Two upright brackets at the nose of a small quadcopter need tying together at the chin, so that a knock on one is shared by the other.

- The brackets' inner faces are 29.5 mm apart and parallel. Each is 5.5 mm thick, with a 3.2 mm hole on the tie's axis.
- A flight camera turns just behind and above. The underside of its lens comes within 4 mm of the tie's axis.
- One bracket may take 200 N head-on.
- The tie is exposed to grit and wet grass.
- 1,500 a year, and as light as the job allows.

A plain round bar does this: 6061-T6, sawn, turned to 29.5 mm long and tapped at both ends. The length sets the brackets' spacing, so the faces are turned square.

The diameter is caught between two limits. The lens leaves a radius of 4 mm; the M3 thread needs metal round it. At 5 mm there is 1 mm of wall outside the thread and 1.5 mm of air to the lens.

An M3 x 10 screw passes 5.5 mm of bracket and engages 4.5 mm. I tap 7 mm and drill 7.8 mm from each end, so 13.9 mm in the middle stays solid. The ends have 0.3 mm chamfers. 6061 resists the wet without a coating.

The part in CadQuery (millimetres):

```python
"""Cross spacer."""

import cadquery as cq

BRACKET_T, BRACKET_X = 5.5, 17.5
INNER_X = BRACKET_X - BRACKET_T / 2
EDGE = 0.3  # chamfer on the aluminium pieces
M3 = 3
M3_PITCH = 0.5
M3_TAP_DEPTH, M3_DRILL_DEPTH = 7, 7.8
LEAD_IN = 0.2  # countersink a side at the mouth of a thread
SPACER_D = 5
SPACER_L = 2 * INNER_X

spacer = (
    cq.Workplane("XY")
    .circle(SPACER_D / 2)
    .extrude(SPACER_L / 2, both=True)
    .edges("%CIRCLE and (<Z or >Z)")
    .chamfer(EDGE)
)

# a blind M3 thread and its tap drill in each end
for end in (">Z", "<Z"):
    spacer = (
        spacer.faces(end)
        .workplane(origin=(0, 0, 0))
        .cboreHole(M3 - M3_PITCH, M3, M3_TAP_DEPTH, depth=M3_DRILL_DEPTH)
        .faces(end)
        .edges(cq.selectors.RadiusNthSelector(0))
        .chamfer(LEAD_IN)
    )

result = spacer
```
